Outer shell of a robotic mower, 8,000 a year, outdoors all its life. It floats: 10 mm each way, 8 mm up. Limits: 850 × 660 × 360 mm.

Coordinates x/y/z in mm from the ground under the drive axle's centre, nose negative.
- Ball sockets snap into 26 mm holes in 3 mm floors, tops at ±140/-384/269 and ±171/59/277. Each may pull 70 N.
- Wheels: 240 mm diameter, out to x = ±275.
- Chassis towers: 172 × 304 at 0/-260, to z = 290, with a 44 × 44 boss at 0/-331 up to z = 304; 102 × 114 at 0/58, to z = 323.
- Sensor head ahead of the front tower: 132 × 46, 153 across its ears, from y = -419 to -449, centred on z = 260.
- Bumpers, 4.2 mm screws from below: ±105/-521/166, ±180/-503/166, ±252/-466/120; ±150/170/243, ±236/124/238.
- Flush roof panels, 2.5 mm thick, 3.5 mm screws from below: ±172/-438/229, ±132/-262/296, ±70/-110/309, ±130/-486/208, ±70/-276/304; ±104/-24/304, ±86/124/293.
- Dark inserts, 2.2 mm thick, glued into recesses in both flanks.

Sun and rain decide the material: ASA keeps its colour and toughness outdoors. The shell is injection moulded because its socket floors, screw bosses and panel ledges belong to the same piece as the skin. A formed sheet would need them added.

The wall is 3.2 mm. The four socket floors are sunk into pockets and dishes, whose sides tie them to the surrounding skin and carry the pull of the posts. The roof panels lie over ledges let down 2.8 mm. Their bosses stand in small cups and hold them 0.3 mm clear of the ledges, so they finish flush, and their screws pass through the cups' floors from below. Large windows under the panels let the rear tower and the sensor head through with room for the shell's float; the front tower stays under the skin.

The bumpers hang from ten cored bosses. Wheel arches open the sides, and a bevelled band 22 mm wide leans the outer face inward round them. The inner face does not follow, so the wall thins to 1.4 mm at the arch's edge. That bevel cannot be drawn with the main mould halves and needs slides. The steps of the panel ledges stay sharp inside, a weakness I accept there. The upper corners between the socket floors and their sides have a 1.2 mm radius, because there the posts' pull opens them, and a sharp corner would gather the stress and could start a crack. The edges where the rear dishes meet the notches beside them are rounded alike, so that this radius runs on round the whole floor.

The model, in build123d:

```python
"""Shell."""

import functools
import math
from build123d import *

LINE_BLENDS = (0, 14, None, 12, 13, 6, 0, 13, 6, 6, 0, 0)  # how far each corner is eased; 0 is a free curve
RIBS = [  # blend along the shell, blend of the ledge edge, points
    (0, 8, [(0, -554, 50), (0, -553, 84), (0, -550, 120), (0, -547, 140), (0, -542, 180), (0, -512, 200), (0, -455, 233), (0, -449, 300), (0, -425, 306), (0, -410, 309), (0, -392, 312), (0, -376, 314)]),
    (0, 8, [(60, -554, 50), (60, -553, 84), (60, -550, 120), (60, -547, 140), (58, -541, 180), (55, -511, 200), (50, -455, 233), (32, -449, 299), (29, -425, 305), (25, -409, 309), (16, -390, 312), (0, -372, 315)]),
    (0, 8, [(125, -551, 50), (125, -550, 84), (125, -547, 120), (123, -543, 136), (115, -535, 178), (110, -506, 200), (92, -453, 235), (58, -448, 298), (52, -423, 304), (46, -406, 308), (28, -387, 312), (0, -368, 315)]),
    (11, 8, [(176, -543, 50), (176, -542, 84), (176, -540, 119), (170, -533, 131), (156, -527, 177), (152, -500, 210), (127, -464, 248), (84, -448, 295), (74, -420, 302), (62, -402, 307), (40, -382, 312), (0, -364, 316)]),
    (0, 8, [(204, -536, 50), (204, -535, 84), (203, -533, 122), (189, -524, 132), (174, -520, 177), (166, -492, 211), (146, -457, 249), (118, -428, 278), (102, -407, 292), (86, -393, 300), (54, -372, 313), (0, -360, 316)]),
    (0, 8, [(244, -516, 50), (243, -515, 84), (241, -513, 126), (216, -508, 137), (204, -503, 177), (188, -475, 213), (166, -445, 247), (142, -418, 272), (128, -402, 285), (114, -390, 293), (68, -360, 315), (0, -355, 317)]),
    (0, 8, [(272, -487, 50), (271, -486, 84), (269, -484, 130), (238, -483, 143), (224, -476, 178), (203, -450, 217), (185, -427, 244), (168, -408, 265), (157, -397, 276), (146, -388, 284), (80, -353, 315), (0, -349, 317)]),
    (0, 8, [(287, -450, 50), (286, -450, 84), (283, -449, 134), (251, -448, 149), (233, -440, 180), (211, -420, 221), (200, -405, 243), (190, -394, 257), (182, -387, 267), (171, -383, 273), (88, -344, 316), (0, -342, 318)]),
    (12, 8, [(292, -410, 50), (291, -411, 84), (288, -412, 138), (258, -413, 154), (238, -412, 181), (214, -392, 223), (202, -378, 246), (189, -370, 267), (174, -366, 280), (163, -364, 282), (88, -336, 316), (0, -335, 318)]),
    (4, 10, [(294, -374, 50), (293, -374, 70), (291, -374, 98), (265, -367, 119), (242, -386, 184), (222, -364, 213), (203, -342, 241), (183, -346, 277), (162, -350, 290), (151, -348, 291), (85, -327, 317), (0, -327, 319)]),
    (5, 10, [(295, -356, 50), (294, -356, 70), (292, -356, 91), (266, -350, 111), (238, -374, 184), (220, -355, 206), (198, -330, 244), (180, -333, 283), (153, -340, 297), (141, -338, 297), (81, -321, 318), (0, -322, 319)]),
    (0, 10, [(296, -322, 50), (295, -322, 71), (293, -322, 96), (266, -320, 115), (239, -330, 188), (221, -322, 209), (188, -308, 256), (177, -312, 291), (136, -321, 309), (124, -320, 307), (68, -305, 319), (0, -305, 320)]),
    (0, 10, [(297, -280, 50), (296, -280, 72), (294, -280, 101), (266, -280, 119), (240, -280, 193), (220, -280, 214), (181, -275, 265), (174, -278, 297), (114, -288, 318), (103, -287, 314), (55, -278, 321), (0, -278, 321)]),
    (0, 11, [(298, -240, 50), (297, -240, 74), (295, -240, 106), (265, -244, 123), (243, -243, 198), (218, -240, 219), (177, -238, 269), (171, -240, 300), (107, -242, 322), (96, -242, 318), (50, -242, 322), (0, -242, 322)]),
    (14, 16, [(299, -200, 50), (298, -202, 75), (296, -205, 110), (264, -213, 127), (246, -205, 203), (216, -203, 223), (175, -203, 270), (168, -203, 301), (105, -203, 323), (94, -203, 319), (50, -203, 323), (0, -203, 323)]),
    (0, 28, [(299, -156, 50), (298, -152, 78), (292, -178, 152), (260, -185, 172), (251, -170, 209), (213, -166, 228), (173, -166, 271), (163, -166, 302), (104, -166, 324), (93, -166, 320), (50, -166, 324), (0, -166, 324)]),
    (0, 28, [(298, -126, 50), (297, -124, 94), (288, -146, 194), (257, -157, 206), (245, -149, 219), (206, -138, 237), (171, -136, 274), (157, -135, 302), (103, -135, 324), (92, -135, 320), (50, -135, 324), (0, -135, 324)]),
    (0, 28, [(296, -95, 50), (293, -92, 147), (282, -116, 229), (249, -118, 238), (231, -117, 246), (188, -112, 268), (167, -108, 285), (152, -105, 303), (102, -105, 324), (91, -105, 320), (50, -105, 324), (0, -105, 324)]),
    (16, 26, [(294, -58, 50), (289, -50, 200), (276, -85, 259), (242, -88, 268), (216, -89, 274), (175, -87, 282), (162, -82, 292), (145, -78, 306), (101, -75, 323), (90, -75, 320), (49, -75, 324), (0, -75, 324)]),
    (0, 22, [(291, -15, 50), (286, -12, 218), (270, -28, 268), (234, -30, 276), (205, -30, 280), (160, -30, 285), (146, -30, 296), (130, -32, 310), (98, -32, 321), (87, -32, 319), (48, -32, 323), (0, -32, 323)]),
    (0, 20, [(288, 50, 50), (283, 50, 232), (265, 50, 274), (228, 50, 280), (195, 50, 283), (146, 50, 286), (133, 50, 297), (118, 50, 309), (92, 45, 316), (81, 45, 315), (45, 45, 318), (0, 45, 318)]),
    (0, 20, [(274, 114, 50), (279, 112, 238), (260, 110, 275), (222, 108, 280), (188, 105, 283), (136, 105, 285), (125, 105, 295), (110, 103, 305), (88, 98, 311), (77, 96, 311), (42, 90, 314), (0, 85, 314)]),
    (0, 18, [(250, 158, 50), (263, 155, 232), (247, 146, 271), (212, 144, 277), (182, 145, 280), (132, 152, 283), (122, 152, 293), (107, 148, 302), (85, 136, 307), (74, 130, 308), (40, 110, 311), (0, 95, 313)]),
    (0, 16, [(218, 190, 50), (231, 192, 212), (214, 173, 262), (190, 169, 271), (168, 170, 275), (124, 179, 279), (114, 177, 291), (100, 171, 299), (79, 154, 304), (69, 146, 305), (36, 120, 310), (0, 101, 312)]),
    (0, 14, [(165, 210, 50), (168, 210, 200), (160, 195, 249), (148, 191, 261), (134, 189, 268), (101, 189, 277), (93, 185, 290), (81, 179, 298), (62, 162, 304), (54, 153, 305), (28, 127, 309), (0, 106, 312)]),
    (0, 14, [(80, 217, 50), (80, 213, 196), (76, 202, 246), (70, 198, 259), (64, 196, 267), (52, 193, 277), (48, 189, 290), (42, 183, 298), (33, 166, 304), (28, 157, 305), (15, 131, 309), (0, 110, 311)]),
    (0, 14, [(0, 217, 50), (0, 213, 196), (0, 202, 246), (0, 198, 259), (0, 196, 267), (0, 193, 277), (0, 189, 290), (0, 184, 298), (0, 167, 304), (0, 158, 305), (0, 133, 309), (0, 114, 311)]),
]
SHELL_WALL = 3.2
REBATE = (2.8, 6)  # depths of the top and the underside of the ledge beneath the panels
SEAM_GAP = 0.8
TOP_SEAM = ([(-12, -520, 194, 0), (76, -519, 194, 8), (89, -508, 201, 3), (121, -505, 203, 0), (157, -496, 211, 4), (185, -474, 215, 0), (204, -444, 219, 0),
             (213, -400, 224, 0), (212, -364, 229, 0), (205, -334, 232, 2), (191, -313, 256, 0), (181, -292, 272, 0), (177, -262, 278, 0), (172, -210, 283, 0),
             (165, -137, 287, 3), (156, -118, 299, 0), (132, -99, 312, 0), (103, -83, 322, 3), (91, -89, 321, 3), (50, -92, 323, 0), (-12, -93, 323, 0)], (-420, -120, 150))
FRAME_SEAM = ([(-12, -58, 323, 0), (50, -57, 323, 0), (89, -54, 320, 3), (100, -49, 321, 3), (128, -58, 311, 0), (153, -70, 299, 7), (145, -30, 298, 0), (134, 50, 296, 0),
               (126, 120, 294, 0), (120, 168, 292, 0), (96, 183, 291, 0), (50, 188, 291, 0), (-12, 189, 291, 0)], (-15, 130, 150))
BUMPER_CUT = [(-600, 48.6, 0), (-452, 50.9, 0), (-480, 131, 3), (-484, 146, 20), (-503, 175, 14), (-600, 184, 0)]
BUMPER_ROOM = [(-600, 30, 0), (-445, 30, 0), *BUMPER_CUT[2:]]
REAR_CUT = [(8, 170, 0), (8, 30, 0), (260, 30, 0), (260, 258, 0), (92, 240, 200), (43, 232, 6)]
ARCH = [(-82, 30, 0), (149, 30, 0), (119, 201.5, 34), (18, 202.8, 40), (-17, 192, 26), (-78, 109, 40)]  # level over the rear bumper's length
ARCH_BAND, ARCH_BEVEL, BAND_ENDS = 22, 1.8, [(-82, 40), (90, 202)]  # a band turns in toward each wheel, and fades out behind it
LEG_FOOT = 56
SCOOP = [(-94, 231, 4), (66, 248, 40), (121, 293, 8), (126, 350, 4), (-104, 350, 4)]
SCOOP_WALL = Plane((177, -240, 0), x_dir=(0, 1, 0), z_dir=(1, 0, 0.05)).rotated((0, 0, 9))
HOOD_WINDOW = [(72, -514, 8), (114, -482, 14), (122, -436, 10), (66, -392, 20), (56, -262, 14)]
ROOF_WINDOW = [(118, -222, 20), (112, -132, 20)]
CONTROL_WINDOW = [(78, -19, 20), (67, 146, 22)]
ROOF_SCREWS = [(172, -438, 229), (132, -262, 296), (70, -110, 309)]
HOOD_SCREWS = [(130, -486, 208), (70, -276, 304)]
FRAME_SCREWS = [(104, -24, 304), (86, 124, 293)]
BUMPER_SCREWS = [(105, -521, 166), (180, -503, 166), (252, -466, 120)]
REAR_SCREWS = [(150, 170, 243), (236, 124, 238)]
SCOOP_COVES = [(201, -254, 235), (170, -259, 239), (168, -260, 241)]  # under the flank, and behind the insert
SOCKET_COVES = [(145, -355, 284), (153, 93, 281)]
SOCKETS = [(140, -384, 269), (171, 59, 277)]  # floors that hold the ball sockets
SOCKET_HOLE = 26
SOCKET_FLOOR = 3
POCKET, POCKET_TURN = [(19.5, -24, 3), (19.5, 19.5, 19)], 36  # the front sockets' pockets run out down the slope
NOTCH_X, NOTCH_D = 152, 22  # the rear sockets' dishes cut into the wall beside them
NOTCH_CORNERS = [(143, 70, 296), (146, 46, 296)]  # places on the edges where notch and dish meet
INSERT_GATE, GATE_GROOVE = (10, 275), (9, 0.7)  # the stub of each insert's sprue lies in a groove of the scoop's wall
LIGHT_COVE = 1.2


def both(half):
    """A whole outline from its left half."""
    return [*half, *((-x, *rest) for x, *rest in reversed(half) if x)]


def oblong(w, h, r, x=0, y=0):
    return [(x + a * w / 2, y + b * h / 2, r) for a, b in ((1, -1), (1, 1), (-1, 1), (-1, -1))]


def outline(corners, grow=0):
    """A face from corners (u, v, radius) that run counter-clockwise, grown all round."""
    points, stops = [Vector(c[0], c[1]) for c in corners], []
    for a, p, b, (_, _, r) in zip(points[-1:] + points, points, points[1:] + points[:1], corners):
        come, go = (p - a).normalized(), (b - p).normalized()
        turn = math.atan2(come.cross(go).Z, come.dot(go))
        out = Vector(come.Y + go.Y, -come.X - go.X).normalized()
        p += out * (grow / math.cos(turn / 2))
        r = r and max(r + math.copysign(1, turn) * grow, 0.3)
        reach, rise = r * abs(math.tan(turn / 2)), r * (1 / math.cos(turn / 2) - 1)
        stops.append((p - come * reach, p - out * math.copysign(rise, turn), p + go * reach) if r else (p,))
    edges = []
    for stop, following in zip(stops, stops[1:] + stops[:1]):
        if len(stop) > 1:
            edges.append(Edge.make_three_point_arc(*stop))
        edges.append(Edge.make_line(stop[-1], following[0]))
    return Face(Wire(edges))


def stack(corners, levels, on=Plane.XY, ruled=True):
    """An outline lofted through levels (height, growth)."""
    return Solid.make_loft([on.offset(z).location * outline(corners, grow).outer_wire() for z, grow in levels], ruled)


def block(corners, z0, z1, draft=0, grow=0, on=Plane.XY):
    """An outline drawn from z0 to z1; it narrows on its way by the draft."""
    return stack(corners, [(z0, grow), (z1, grow - abs(z1 - z0) * math.tan(math.radians(draft)))], on)


def peg(x, y, z0, z1, d, draft=0, on=Plane.XY):
    """A round boss or hole of diameter d at z0, which narrows toward z1 by the draft."""
    height = abs(z1 - z0)
    foot = Plane(on.from_local_coords((x, y, z0)), x_dir=on.x_dir, z_dir=on.z_dir * math.copysign(1, z1 - z0))
    return Solid.make_cone(d / 2, d / 2 - height * math.tan(math.radians(draft)), height, foot) if draft else Solid.make_cylinder(d / 2, height, foot)


def boss(x, y, z0, z1, d, hole, on=Plane.XY):
    """A screw boss whose open end lies at z0, cored through to its root at z1."""
    return peg(x, y, z0, z1, d, -0.5, on) - peg(x, y, z0, z1, hole, 0.2, on)


def edges_near(shape, *places):
    """The edge whose middle lies nearest each place; a fillet runs on from it to the edges that continue it."""
    return [min(shape.edges(), key=lambda edge: (edge @ 0.5 - Vector(place)).length) for place in places]


def rounded(solid, radius):
    """A solid with the rim of its foot rounded."""
    return solid.fillet(radius, solid.faces().sort_by(Axis.Z)[0].edges())


def eased(points, blends, guide=None):
    """The control polygon of a curve that runs straight between the points and rounds each corner over its blend, measured on the guide."""
    guide, out = guide or points, []
    for k, (p, blend) in enumerate(zip(points, blends)):
        if blend:
            before, after = (p + (points[n] - p) * min(blend / (guide[n] - guide[k]).length, 1 / 3) for n in (k - 1, k + 1))
        out += [before, p, after] if blend else [p]
    return out


def flipped(p):
    return Vector(-p.X, p.Y, p.Z)


def along(line, steps):
    """Points on the cubic B-spline of a line that runs round the shell and meets its mirror image at both ends."""
    c = [flipped(line[1]), *line, flipped(line[-2]), flipped(line[-3])]
    spots = [(k // steps, k % steps / steps) for k in range((len(line) - 1) * steps + 1)]
    return [(c[i] * (1 - t) ** 3 + c[i + 1] * (3 * t**3 - 6 * t * t + 4) + c[i + 2] * (3 * (t + t * t - t**3) + 1) + c[i + 3] * t**3) / 6 for i, t in spots]


def faired(polygon):
    """The cubic B-spline of a control polygon."""
    spans = len(polygon) - 3
    return Edge.make_bspline(polygon, [0] * 3 + list(range(spans + 1)) + [spans] * 3, 3)


@functools.cache
def rib_net():
    """Control points of the left half's sections, each with the way into the shell."""
    ribs = [eased([Vector(p) for p in points], [edge if b is None else b for b in LINE_BLENDS]) for _, edge, points in RIBS]
    shoulder = [Vector(points[4]) for *_, points in RIBS]
    net = list(zip(*(along(eased(line, [rib[0] for rib in RIBS], shoulder), 2) for line in zip(*ribs))))
    wide = [[flipped(p) for p in net[1]], *net, [flipped(p) for p in net[-2]]]

    def inward(before, rib, after, k):
        if k == len(rib) - 1:
            return Vector(0, 0, -1)
        way = (rib[k + 1] - rib[max(k - 1, 0)]).cross(after[k] - before[k])
        return Vector(way.X, way.Y, way.Z if k else 0).normalized()

    return [[(p, inward(before, rib, after, k)) for k, p in enumerate(rib)] for before, rib, after in zip(wide, wide[1:], wide[2:])]


@functools.cache
def skin(depth):
    """The left half of the body, lofted this far under the outer face. Deeper bodies reach lower, so that they open the hem."""
    ribs = [[p + way * depth - Vector(0, 0, 0 if k else depth) for k, (p, way) in enumerate(rib)] for rib in rib_net()]
    face = Shell.make_loft([Wire([faired(rib)]) for rib in ribs]).face()
    hem, *middle = face.edges().sort_by(lambda e: -e.center().X)
    keel = Edge.make_line(ribs[0][0], ribs[-1][0])
    return Solid(Shell([face, Face(Wire([hem, keel])), Face(Wire([*middle, keel]))])).fix()


def spans_of(polygon):
    """The quadratic B-spline of a control polygon, span by span."""
    joints = [polygon[0], *((a + b) / 2 for a, b in zip(polygon[1:], polygon[2:-1])), polygon[-1]]
    return [Edge.make_bezier(a, p, b) for a, p, b in zip(joints, polygon[1:], joints[1:])]


def inside_seam(seam, grow=0):
    """All that lies within a seam, grown along the skin."""
    marks, (y0, y1, z) = seam
    points = [Vector(m[:3]) for m in marks]
    rays = [(p - Vector(0, min(max(p.Y, y0), y1), z)).normalized() for p in points]
    for k, (p, ray) in enumerate(zip(near := list(points), rays)):
        come, go = ((b - a).cross(ray).normalized() for a, b in (near[max(k - 1, 0):][:2], near[min(k, len(near) - 2):][:2]))
        points[k] = p + (come + go) * (grow / (1 + come.dot(go)))
    low, high = (eased([p + ray * way for p, ray in zip(points, rays)], [m[3] for m in marks]) for way in (-13, 7))
    loops = [[Vector(p.X, p.Y, 100) for p in low], low, high, [Vector(p.X, p.Y, 400) for p in high]]
    return Solid.make_loft([Wire([*spans_of(loop), Edge.make_line(loop[-1], loop[0])]) for loop in loops], ruled=True)


def across(corners, grow=0):
    """A side outline drawn through the left half."""
    return block(corners, -20, 320, grow=grow, on=Plane.YZ)


def scoop(grow):
    """The side scoop, open outward and upward."""
    return stack(SCOOP, [(-grow, grow - 2), (2 - grow / 2, grow), (70, grow + 6)], SCOOP_WALL)


@functools.cache
def arch_bevel():
    """What is taken off the band round the left arch: lofted along the arch's edge, and open outward."""
    edge, sections = outline(ARCH).outer_wire(), []
    foot, tail = (edge.param_at_point(edge.closest_points(Vector(*end))[0]) for end in BAND_ENDS)
    outer_x = lambda p: skin(0).find_intersection_points(Axis((400, p.X, max(p.Y, LEG_FOOT)), (-1, 0, 0)))[0][0].X
    for k in range(17):
        t, faded = (foot - (foot - tail) % 1 * k / 16) % 1, max(0, k / 4 - 3) ** 2
        lip, out = edge @ t, (edge % t).rotate(Axis.Z, -90) * ARCH_BAND
        start, crease = (Vector(outer_x(p) - depth * (1 - faded) + faded, p.X, p.Y) for p, depth in ((lip, ARCH_BEVEL), (lip + out, 0)))
        high, low = (start + (crease - start) * share for share in (1.3, -0.2))
        sections.append(Wire.make_polygon([high, low, (340, low.Y, low.Z), (340, high.Y, high.Z)]))
    return Solid.make_loft(sections)


def pocket(floor, grow=0):
    x, y, _ = SOCKETS[0]
    return block(both(POCKET), floor, 330, -8, grow, Plane((x, y, 0)).rotated((0, 0, POCKET_TURN)))


@functools.cache
def rebated_skin():
    """The shell's outer body, let down where the panels lie."""
    return skin(0) - [inside_seam(seam, SEAM_GAP / 2) - skin(REBATE[0]) for seam in (TOP_SEAM, FRAME_SEAM)]


@functools.cache
def plain_shell():
    """The shell as its two mould halves form it."""
    cups = ROOF_SCREWS + HOOD_SCREWS + FRAME_SCREWS
    (*_, front_z), (rear_x, rear_y, rear_z) = SOCKETS
    (u, v), half, deep = INSERT_GATE, GATE_GROOVE[0] / 2, GATE_GROOVE[1]
    dish = oblong(40, 56, 19, rear_x, rear_y + 8)
    hollow = (block(dish, rear_z, 315, -22) + peg(NOTCH_X, rear_y, rear_z, 315, NOTCH_D, -10)).solid()
    hollow = hollow.fillet(LIGHT_COVE, edges_near(hollow, *NOTCH_CORNERS))  # lets the radius round the floor run on from dish to notch
    with BuildPart() as room:
        add(skin(SHELL_WALL))
        add([inside_seam(seam, 3.5) - skin(REBATE[1]) for seam in (TOP_SEAM, FRAME_SEAM)], mode=Mode.SUBTRACT)
        add(scoop(3), mode=Mode.SUBTRACT)
        add([peg(x, y, z - 2.5, z + 40, 14.5, -1) for x, y, z in cups], mode=Mode.SUBTRACT)
        add([pocket(front_z - SOCKET_FLOOR, 7), block(dish, rear_z - SOCKET_FLOOR, 315, -22, 2), peg(NOTCH_X, rear_y, rear_z - SOCKET_FLOOR, 315, NOTCH_D + 5.4, -10)], mode=Mode.SUBTRACT)
        add([boss(x, y, z, z + 50, 7.8, 3.4) for x, y, z in BUMPER_SCREWS + REAR_SCREWS], mode=Mode.SUBTRACT)
    with BuildPart() as shell:
        add(rebated_skin())
        add(scoop(0), mode=Mode.SUBTRACT)
        add(block([(u - half, v - half, 3), (u + half, v - half, 3), (u + half + 2, 330, 0), (u - half - 2, 330, 0)], -deep, 1, -30, on=SCOOP_WALL), mode=Mode.SUBTRACT)
        add([peg(x, y, z, z + 40, 9.6, -1) for x, y, z in cups], mode=Mode.SUBTRACT)
        add([rounded(pocket(front_z, 4.5), LIGHT_COVE), rounded(hollow, LIGHT_COVE)], mode=Mode.SUBTRACT)
        add(room.part, mode=Mode.SUBTRACT)
        add([block(both(window), 335, 180, 1) for window in (HOOD_WINDOW, ROOF_WINDOW, CONTROL_WINDOW)], mode=Mode.SUBTRACT)
        add([across(cut, SEAM_GAP / 2) - [peg(x, y, z - 1, z + 30, 9.4) for x, y, z in places] for cut, places in ((BUMPER_ROOM, BUMPER_SCREWS[:2]), (REAR_CUT, REAR_SCREWS))], mode=Mode.SUBTRACT)
        add(across(ARCH), mode=Mode.SUBTRACT)
        add([peg(x, y, z + 1, z - 4, 4) for x, y, z in cups] + [peg(x, y, z + 1, z - 5, SOCKET_HOLE) for x, y, z in SOCKETS], mode=Mode.SUBTRACT)
        fillet(edges_near(shell.part, *SCOOP_COVES, *SOCKET_COVES), LIGHT_COVE)
        mirror(about=Plane.YZ)
    return shell.part


with BuildPart() as shell:
    add(plain_shell())
    add([arch_bevel(), arch_bevel().mirror(Plane.YZ)], mode=Mode.SUBTRACT)

result = shell.part
```
